A shower arm needs a square cover, 50,000 a year, to hide a hole of up to 50 mm in the tiles and match the chrome-plated mixer below. The arm passes through its centre with a 23 mm step, from 2 to 10 mm off the tiles, and a shoulder 26 mm across at 10 mm that presses the cover to the wall; a 22 x 2 O-ring between cover and step must let it be turned square by hand and then hold it. It carries no other load, lives in shower spray, must let out water that gets behind it, and may be at most 75 mm wide and high.

Zinc die casting suits this hollow shape at 50,000 a year, and it takes polish and chrome.

The shell is 65 mm square and 10 mm deep, which puts its face at the arm's shoulder. Walls and face are 2 mm thick with 2 degrees of draft, and the 61 mm opening behind clears the hole in the tiles.

A 2 mm face can't hold an O-ring, so a 30 mm hub runs back to 3 mm from the tiles, tied to the rim by four ribs. The hub stays clear of the wall, so the rim does the seating.

The 23.4 mm hole and its 26.2 mm ring groove are turned after casting, as the groove is an undercut. The ring has (26.2 − 23) / 2 = 1.6 mm of room, a 20% squeeze, which gives the friction that holds the plate square.

A notch 6 mm wide and 1.5 mm high in the lower rim is the drain.

The model, in CadQuery:

```python
"""Wall plate. The casting with its drain, its hole and the groove for the plate ring."""

import cadquery as cq

PLATE_SIDE = 65
PLATE_DEPTH = 10
PLATE_CORNER_R = 9
PLATE_EDGE_R = 0.8
DRAFT = 2  # for the die
PLATE_WALL = 2
PLATE_HOLE = 23.4
HUB_D = 30
HUB_SETBACK = 3  # the hub stands clear of the tiles
RIB_W = 1.8
RIB_H = 4
CAST_FILLET = 0.8
PLATE_RING_AT = 7
PLATE_GROOVE_D = 26.2
DRAIN_W = 6  # a notch in the lower rim lets water out from behind the plate
DRAIN_H = 1.5
EDGE_BREAK = 0.2
GROOVE_W = 2.7


def make_plate_casting():
    """The die-cast shell, hollow behind, with a hub on four ribs; z = 0 lies on the wall."""
    floor = PLATE_DEPTH - PLATE_WALL
    outline = cq.Sketch().rect(PLATE_SIDE, PLATE_SIDE).vertices().fillet(PLATE_CORNER_R)
    inner_side = PLATE_SIDE - 2 * PLATE_WALL
    inner_outline = cq.Sketch().rect(inner_side, inner_side).vertices().fillet(PLATE_CORNER_R - PLATE_WALL)

    shell = (
        cq.Workplane("XY")
        .placeSketch(outline)
        .extrude(PLATE_DEPTH, taper=DRAFT)
        .faces(">Z")
        .edges()
        .fillet(PLATE_EDGE_R)
    )
    cavity = cq.Workplane("XY").placeSketch(inner_outline).extrude(floor, taper=DRAFT)
    hub = (
        cq.Workplane("XY")
        .workplane(offset=floor)
        .circle(HUB_D / 2)
        .extrude(HUB_SETBACK - floor, taper=DRAFT)
    )
    rib = (
        cq.Workplane("XY")
        .workplane(offset=PLATE_DEPTH - PLATE_WALL / 2)
        .rect(PLATE_SIDE - PLATE_WALL, RIB_W)
        .extrude(-RIB_H - PLATE_WALL / 2, taper=DRAFT)
    )
    ribs = rib.union(rib.rotate((0, 0, 0), (0, 0, 1), 90))

    return (
        shell.cut(cavity)
        .union(hub)
        .union(ribs)
        .edges()
        .filter(lambda e: abs(abs(e.endPoint().z - e.startPoint().z) - RIB_H) < 0.1)
        .fillet(2 * CAST_FILLET)
        .edges()
        .filter(lambda e: abs(e.Center().z - floor) < 0.1)
        .fillet(CAST_FILLET)
    )


def make_drain():
    """The notch in the plate's lower rim."""
    return (
        cq.Workplane("XY")
        .center(0, (PLATE_WALL - PLATE_SIDE) / 2)
        .rect(DRAIN_W, 2 * PLATE_WALL)
        .extrude(DRAIN_H, taper=DRAFT)
    )


casting, drain = make_plate_casting(), make_drain()
groove = (
    cq.Workplane("XY")
    .workplane(offset=PLATE_RING_AT)
    .circle(PLATE_GROOVE_D / 2)
    .extrude(GROOVE_W / 2, both=True)
)
plate = (
    casting.cut(drain)
    .faces(">Z")
    .workplane(origin=(0, 0, PLATE_DEPTH))
    .cskHole(PLATE_HOLE, PLATE_HOLE + 2 * EDGE_BREAK, 90)
    .cut(groove)
)

result = plate
```
